- Job: close the open end of a belt housing, so that fingers stay away from the pulley.
- Datum: the housing's outer end face, 45 mm wide and 53 mm high, z from its underside.
- The opening is 25 mm wide, from z 4 to 48.5. Pulley and belt stay 11 mm inside the face.
- Four M3 threads, 7 mm deep, at y ±17.5, z 5 and 49.
- The housing's roof has a recess for the cover, open at the end face: 24.8 mm wide, 39.2 mm long, 1.9 mm deep.
- Work plates sweep over at z 57; nothing may reach that height.
- No load but handling. Indoors, light dust.
- 900 a year.

The cover carries nothing, and 900 a year will bear a simple mould, so it is ABS from a two-plate tool with no slides. The tool parts at the seat on the housing. The walls taper by 1 degree both ways from there: the bowed front into one half, the tongue into the other.

The flange under the screws is 2 mm thick. An M3 x 8 then has 6 mm in the housing's thread. The middle bows out to 6 mm and is hollow behind, which keeps the wall even.

The tongue is 39 mm long and 24.4 mm wide, so it has 0.2 mm of play on each side of the recess. It thins to about 1.2 mm at its tip; six lengthwise ribs, 0.9 mm high, stiffen it. The highest rib stands at z 54.8, about 2 mm under a passing work plate. A shallow recess in the front takes a label.

The model, in build123d:

```python
"""End cover."""

import math
from build123d import *

CLEAR = {3: 3.4, 4: 4.5, 5: 5.5}
EDGE = 0.5
RAIL_W = 45
HOUSING_H = 53
AXLE_Z = 27
CORNER_Y, CORNER_Z = 17.5, 22
COVER_HOLES = [(y, AXLE_Z + z) for z in (CORNER_Z, -CORNER_Z) for y in (-CORNER_Y, CORNER_Y)]
COVER_T, BOW, BOW_H, DRAFT = 2, 6, 36, 1
TONGUE_L = 39
TONGUE_W = 24.4
TONGUE_R = 2
TONGUE_SINK = 1.7
PANEL_TOP, PANEL_X, PANEL_KNEE, PANEL_FOOT = 53.9, 7, 47.5, 31
RIBS, RIB_PITCH, RIB_R, RIB_H, RIB_END = 6, 3.8, 1.9, 0.9, 1.5
LABEL, LABEL_DEPTH = (22, 6), 0.6
NICK, NICK_Z, NICK_X = (1.4, 2.4), 21.4, 5.1  # the grooves between the ribs run out under the label's recess
DOWN = (Align.CENTER, Align.CENTER, Align.MAX)
SLOPE = math.tan(math.radians(DRAFT))


def oblong(length, width, radius, u=0, v=0):
    return [(u + i * length / 2, v + j * width / 2, radius) for i, j in ((-1, -1), (1, -1), (1, 1), (-1, 1))]


def outline(corners, plane=Plane.XY):
    """A face with those corners, each rounded by its radius."""
    points = [c[:2] for c in corners]
    if sum(a[0] * b[1] - a[1] * b[0] for a, b in zip(points, points[1:] + points[:1])) < 0:
        points.reverse()
    with BuildSketch() as sketch:
        Polygon(*points, align=None)
        for u, v, *radius in corners:
            if radius and radius[0]:
                fillet(sketch.vertices().sort_by_distance((u, v, 0))[0], radius[0])
    return plane * sketch.sketch


def face_at(axis, at, outward=1):
    """Gives the place of a hole (u, v) in the face at that coordinate, its z pointing out of the piece."""
    plane = {"x": Plane.YZ.offset(at), "y": Plane.XZ.offset(-at), "z": Plane.XY.offset(at)}[axis]
    over = (outward < 0) != (axis == "y")
    return lambda u, v: plane.location * Pos(u, v) * Rot(180 * over, 0, 0)


def holes(face, points, d, depth, mouth=0):
    """Plain holes in the piece being built, countersunk at 90 degrees to the mouth's diameter."""
    with Locations(*(face(*p) for p in points)):
        Cylinder(d / 2, depth, align=DOWN, mode=Mode.SUBTRACT)
        if mouth:
            Cone(d / 2, mouth / 2, (mouth - d) / 2, align=DOWN, mode=Mode.SUBTRACT)


def drafted_plan(width, back=0):
    """Seen from above: widest at the cover's seat, and narrowing from it both ways."""
    reach = PANEL_X + 2 * RIB_H
    half = [(reach, width / 2 - reach * SLOPE), (0, width / 2)] + [(-back, width / 2 - back * SLOPE, TONGUE_R)] * bool(back)
    return outline(half + [(x, -y, *r) for x, y, *r in reversed(half)])


def cover_bow(wall=0):
    with BuildPart() as bow:
        with BuildSketch(Plane.XZ):
            with BuildLine():
                low, high = (COVER_T - wall, AXLE_Z - BOW_H / 2), (COVER_T - wall, AXLE_Z + BOW_H / 2)
                ThreePointArc(low, (BOW - wall, AXLE_Z), high)
                if wall:
                    Line(high, low)
                else:
                    Polyline(high, (COVER_T, HOUSING_H - COVER_T * SLOPE), (0, HOUSING_H), (0, 0), (COVER_T, COVER_T * SLOPE), low)
            make_face()
        extrude(amount=RAIL_W, both=True)
        extrude(drafted_plan(RAIL_W - 2 * wall), 2 * HOUSING_H, mode=Mode.INTERSECT)
    return bow.part


def cover_room():
    """The hollow behind the cover's bow and panel"""
    deep, foot = PANEL_X - COVER_T, PANEL_FOOT + COVER_T
    with BuildPart() as room:
        extrude(outline([(0, foot), (deep, foot + deep * SLOPE), (deep, PANEL_KNEE - COVER_T / 2), (0, PANEL_TOP - 1.4 * COVER_T)], Plane.XZ), RAIL_W, both=True)
        extrude(drafted_plan(TONGUE_W - 2 * COVER_T), 2 * HOUSING_H, mode=Mode.INTERSECT)
        fillet([e for e in room.edges() if e.bounding_box().max.X > 0.01], COVER_T / 2)
        add(cover_bow(COVER_T))
    return room.part


under, drop = HOUSING_H - TONGUE_SINK, TONGUE_L * SLOPE
panel = [(-TONGUE_L, under + drop), (0, under), (0, PANEL_FOOT), (PANEL_X, PANEL_FOOT + PANEL_X * SLOPE), (PANEL_X, PANEL_KNEE), (0, PANEL_TOP), (-TONGUE_L, PANEL_TOP - drop)]
with BuildPart() as rib:
    with BuildLine(Plane.XZ) as ridge:
        Polyline((RIB_END - TONGUE_L, PANEL_TOP - (TONGUE_L - RIB_END) * SLOPE), (0, PANEL_TOP), (PANEL_X, PANEL_KNEE), (PANEL_X, PANEL_FOOT + RIB_END))
    with BuildSketch(Plane(ridge.line @ 0, x_dir=(0, 1, 0), z_dir=ridge.line % 0)):
        with Locations((0, RIB_H - RIB_R)):
            Circle(RIB_R)
        split(bisect_by=Plane.ZX.offset(-EDGE))
    sweep(transition=Transition.RIGHT)
with BuildPart() as piece:
    extrude(outline(panel, Plane.XZ), RAIL_W, both=True)
    extrude(drafted_plan(TONGUE_W, TONGUE_L), 2 * HOUSING_H, mode=Mode.INTERSECT)
    with GridLocations(0, RIB_PITCH, 1, RIBS):
        add(rib.part)
    add(cover_bow())
    add(cover_room(), mode=Mode.SUBTRACT)
    extrude(outline(oblong(*LABEL, 1, v=AXLE_Z), Plane.YZ.offset(BOW - LABEL_DEPTH)), 2 * LABEL_DEPTH, mode=Mode.SUBTRACT)
    with BuildSketch(Plane.YZ.offset(NICK_X)):
        with Locations((0, NICK_Z)), GridLocations(RIB_PITCH, 0, RIBS + 1, 1):
            RectangleRounded(*NICK, EDGE)
    extrude(amount=BOW - NICK_X, mode=Mode.SUBTRACT)
    holes(face_at("x", COVER_T), COVER_HOLES, CLEAR[3] + 0.2, COVER_T)

result = piece.part
```
